- A chequered target on which an apple picking robot checks its wrist cameras in the field.
- The software expects squares at 14 mm pitch, seven by eight, with strong contrast in sun and shade.
- It is held under the head of one M8 screw at the corner of a flat stand, about 225 mm above a deck painted mid-blue. Datum: that screw, which also holds the stand's top on its post.
- The stand's edges run 16 mm from the screw on two sides. The other two sides belong to the stand, where a round arm foot begins about 69 mm away.
- Outdoors; wiped clean with a wet cloth.
- Only its own weight, knocks and the screw's clamping force load it.
- 10 a year.

A printed pattern would fade and scratch, so I cut it: the dark squares are windows, and the white-coated metal forms the light ones. This works only if nothing pale lies close behind. The squares therefore start 24 mm from the screw, beyond the stand's edge, and hang over the deck far below.

Mid-blue is not dark enough for that deck. It returns about a sixth of the light and the white coat about 80%, which is 5 to 1 while both are in the same light. When an arm shades the plate and the sun is on the deck, the deck gets five times the light or more, and the squares fade into it. So the contrast asked for is missed in mixed light. The deck must be painted matt black as far as the cameras see it through the windows: at 5% that gives 16 to 1, and still about 3 to 1 with five times the light on the deck.

The plate is 112 × 126 mm with 28 windows. Each window is 12 mm on the 14 mm pitch, which leaves necks where the light squares meet at their corners; full 14 mm windows would cut them apart.

A lug 56 mm wide reaches back over the stand to a 9 mm hole. Aluminium 5052, 4 mm thick, is laser-cut, tumbled and powder coated white. A circle of 24 mm round the hole is masked on both faces: a coat clamped there would creep, and slacken the screw that holds the stand's top.

The part in build123d (millimetres):

```python
"""Calibration plate."""

import math
from build123d import *

CLEAR = {3: 3.4, 4: 4.5, 5: 5.5, 6: 6.6, 8: 9, 10: 11, 12: 13.5}
TARGET, TARGET_SQUARE, TARGET_AT = (112, 126, 4), 14, (-16, 80)  # its middle, from the post screw that holds it
UP = (0, 0, 1)


def corners(points):
    """A closed outline as (u, v, radius of the arc that leads there). A point's third number breaks it: a chamfer, or if negative a radius."""
    out = []
    for before, point, after in zip([points[-1], *points], points, [*points[1:], points[0]]):
        here, size = Vector(*point[:2]), point[2] if len(point) > 2 else 0
        if not size:
            out.append((here.X, here.Y, 0))
            continue
        back, on = (Vector(*before[:2]) - here).normalized(), (Vector(*after[:2]) - here).normalized()
        reach = size if size > 0 else -size / math.tan(math.radians(back.get_angle(on)) / 2)
        a, b = here + back * reach, here + on * reach
        out += [(a.X, a.Y, 0), (b.X, b.Y, 0 if size > 0 else math.copysign(size, back.cross(on).Z))]
    return out


def outline(points, plane=Plane.XY):
    """The sketch inside such an outline."""
    path = corners(points)
    with BuildSketch(plane) as sketch:
        with BuildLine():
            for a, b in zip([path[-1], *path], path):
                RadiusArc(a[:2], b[:2], b[2]) if b[2] else Line(a[:2], b[:2])
        make_face()
    return sketch.sketch


def drill(holes):
    """Cuts the holes, each with its thread, countersink and the drill's point."""
    tools = []
    for h in holes:
        r, mouth = h.get("ream", h["d"]) / 2, []
        if "tap" in h:
            mouth = [(h["tap"] / 2, -0.5), (h["tap"] / 2, h["tap_depth"]), (r, h["tap_depth"])]
        elif "countersink" in h:
            mouth = [(h["countersink"] / 2 + 0.5, -0.5), (r, h["countersink"] / 2 - r)]
        side = [(0, -0.5), *(mouth or [(r, -0.5)]), (r, h["depth"]), (0, h["depth"] + 0.6 * r)]
        tool = Solid.revolve(Face(Wire.make_polygon([(u, 0, v) for u, v in side])), 360, Axis.Z)
        tools.append(tool.moved(Location(Plane(h["at"], z_dir=h["along"]))))
    add(tools, mode=Mode.SUBTRACT)


def pierce(d, spots):
    """Round holes in the open sketch."""
    with Locations(*spots):
        Circle(d / 2, mode=Mode.SUBTRACT)


def target_flat():  # its dark squares are windows
    """A calibration plate, with a lug for a post's screw."""
    (left, right), (near, far) = ((middle - size / 2, middle + size / 2) for middle, size in zip(TARGET_AT, TARGET))
    with BuildSketch() as flat:
        add(outline([(right, far, -3), (left, far, -3), (left, near, -3), (TARGET_AT[0], near, -3), (TARGET_AT[0], -13, -6), (right, -13, -6)]))
        with Locations(TARGET_AT):
            with Locations(*((i * TARGET_SQUARE, (k + 0.5) * TARGET_SQUARE) for i in range(-3, 4) for k in range(-4, 4) if (i + k) % 2)):
                Rectangle(TARGET_SQUARE - 2, TARGET_SQUARE - 2, mode=Mode.SUBTRACT)
        pierce(CLEAR[8], [(0, 0)])
    return flat.sketch


flat = target_flat()
thickness = TARGET[2]
holes = ()

with BuildPart() as piece:
    extrude(flat, thickness, dir=UP)
    if holes:
        drill(holes)

result = piece.part
```
